Each tooth of a servo motor's stator needs an insulating end piece that carries the coil over the edge of the steel stack. Heights are from the stack's end face, radii from the motor's axis.

- The tooth is 11 mm wide, and its coil lies between radii 42 and 52.5. There are twelve teeth, and the stator's bore has a radius of 40.5, which must stay free.
- Film linings stand 3 mm out of the slots on both flanks of the tooth. The wire must pass from film to insulator without touching steel.
- A 2.5 mm hole in the stack, on the tooth's centreline at radius 54.3, is there to locate the piece.
- The coil of 0.8 mm wire builds up 5.5 mm over the insulator. A winding needle passes between neighbours and needs nearly 3 mm.
- At one end a ring rests on the insulators at a height of 10.2 mm, and its 2.8 mm keys drop between them near the bore.
- Outside limit: radius 57.
- Windings reach 150 °C. 192,000 a year.

The piece is half a bobbin: a saddle on the tooth and a cheek at each end of the coil. It is moulded in flame-retardant PBT with 30% glass, which insulates and stays stiff when hot. The mould parts at the face that lies on the stack.

The saddle is 11 wide, so it fits between the films. It is 4.2 high with top edges rounded to 1.2. The rounding starts at 3 mm, exactly where the films end, so the wire turns over plastic.

The cheeks rise to 10.2, which is 0.5 above the coil, and carry the ring. The inner one is 1.4 thick and 18.8 wide, the outer one 1.8 and 24.6. Neighbouring inner cheeks then stand 2.9 mm apart, enough for needle and keys. The inner cheek starts at radius 40.6, just clear of the bore.

A peg of 2.4, 3 long with a chamfered tip, enters the stack. A foot of 4 mm diameter joins it to the outer cheek.

The model, in build123d:

```python
"""Insulator. The end of a bobbin: it lies on a tooth at z = 0, between the cuffs of two liners, with its peg in the stack."""

from build123d import *

LEAD = 0.5  # lead-in chamfers
TOOTH_W = 11
SHOE_X = 42
YOKE_X = 52.5
LINER_CUFF = 3
END_R, COIL_END, CHEEK_PROUD = 1.2, 5.5, 0.5
END_T = LINER_CUFF + END_R
CHEEK_H = END_T + COIL_END + CHEEK_PROUD
CHEEK_DRAFT, CHEEK_IN, CHEEK_OUT, CHEEK_W = 0.5, 40.6, 54.3, (18.8, 24.6)
PEG_D = 2.4
PEG_L = 3
PEG_FOOT_D = 4
BASED = (Align.CENTER, Align.CENTER, Align.MIN)

with BuildPart() as insulator:
    with BuildSketch():
        with Locations(((SHOE_X + YOKE_X) / 2, 0)):
            Rectangle(YOKE_X - SHOE_X + 1, TOOTH_W)
    extrude(amount=END_T)
    fillet(insulator.edges().filter_by(Axis.X).group_by(Axis.Z)[-1], END_R)
    with BuildSketch():
        for x0, x1, width in zip((CHEEK_IN, YOKE_X), (SHOE_X, CHEEK_OUT), CHEEK_W):
            with Locations((x0, 0)):
                Rectangle(x1 - x0, width, align=(Align.MIN, Align.CENTER))
    extrude(amount=CHEEK_H, taper=CHEEK_DRAFT)
    with Locations((CHEEK_OUT, 0)):
        Cylinder(PEG_FOOT_D / 2, END_R, align=BASED)
    with Locations((CHEEK_OUT, 0, -PEG_L)):
        Cylinder(PEG_D / 2, PEG_L, align=BASED)
    chamfer(insulator.edges().group_by(Axis.Z)[0], LEAD)

result = insulator.part
```
